A ball screw in a gantry robot runs in a pair of angular contact bearings, 35 mm outside. This part keeps their outer rings in the housing.

- It sits in a round recess, 58 mm across and 4.4 mm deep, in the housing's face.
- The outer rings stand 0.4 mm above the recess floor and must be clamped firmly; the inner rings turn and must stay free.
- The 20 mm screw passes through the middle at up to 3,000 rpm.
- The housing has four M4 threads on a 45 mm circle, at 30° above and below the horizontal.
- Peak thrust along the screw is 1,074 N.
- In an overrun the carriage can come up to the housing's face, so nothing may stand proud of it.
- Two urethane buffers, 20 mm across, are screwed to that face after this part is in. Their middles lie 30 mm to each side of the screw's axis and 14 mm above it, so they reach about 6 mm over this part's edge and must sit flat there.
- Needed: 120 a year, for dry indoor use with some grease.

A flat ring does the job. I turn it from C45 bar, drill and countersink it in a jig, and black it, which is enough in a greasy, dry place.

It is 4 mm thick. Since the rings stand 0.4 mm proud of the recess floor, the cap bears on them alone and ends level with the housing's face. The outside is 57.9 mm, for an easy fit in the 58 mm recess.

The 29 mm bore leaves a 3 mm wide land on the 35 mm outer ring and 4.5 mm of air round the screw.

Countersunk M4 heads keep the face flush for the carriage and the buffers. The buffers partly cover the upper two heads, so they come off before the cap does. Their 8.96 mm mouths leave 1.5 mm of flat to the edge chamfer. At peak thrust each screw carries 1,074/4 = 269 N, about 31 MPa on 8.8 mm².

CAD program (CadQuery, mm):

```python
"""Bearing cap 35. Clamps the outer rings of the bearing pair"""

import math
import cadquery as cq

CLEAR = {4: 4.5}  # ISO 273 medium
SINK = {4: 8.96}  # ISO 10642 heads
LEAD_IN = 0.5
RETAINER = 4  # thickness of the bearing cap


class Ends20:
    """Ends and bearings of a 20 mm ball screw"""
    lip_bore = 29
    retainer, retainer_circle = 58, 45


a = Ends20

turn = math.radians(30)
screws = (a.retainer_circle * math.cos(turn), a.retainer_circle * math.sin(turn))
cap = (
    cq.Workplane("XY")
    .circle(a.retainer / 2 - 0.05)
    .extrude(RETAINER)
    .edges("%CIRCLE")
    .chamfer(LEAD_IN)
    .faces(">Z")
    .workplane(origin=(0, 0, RETAINER))
    .hole(a.lip_bore)
    .faces(">Z")
    .workplane(origin=(0, 0, RETAINER))
    .rect(*screws, forConstruction=True)
    .vertices()
    .cskHole(CLEAR[4], SINK[4], 90)
)

result = cap
```
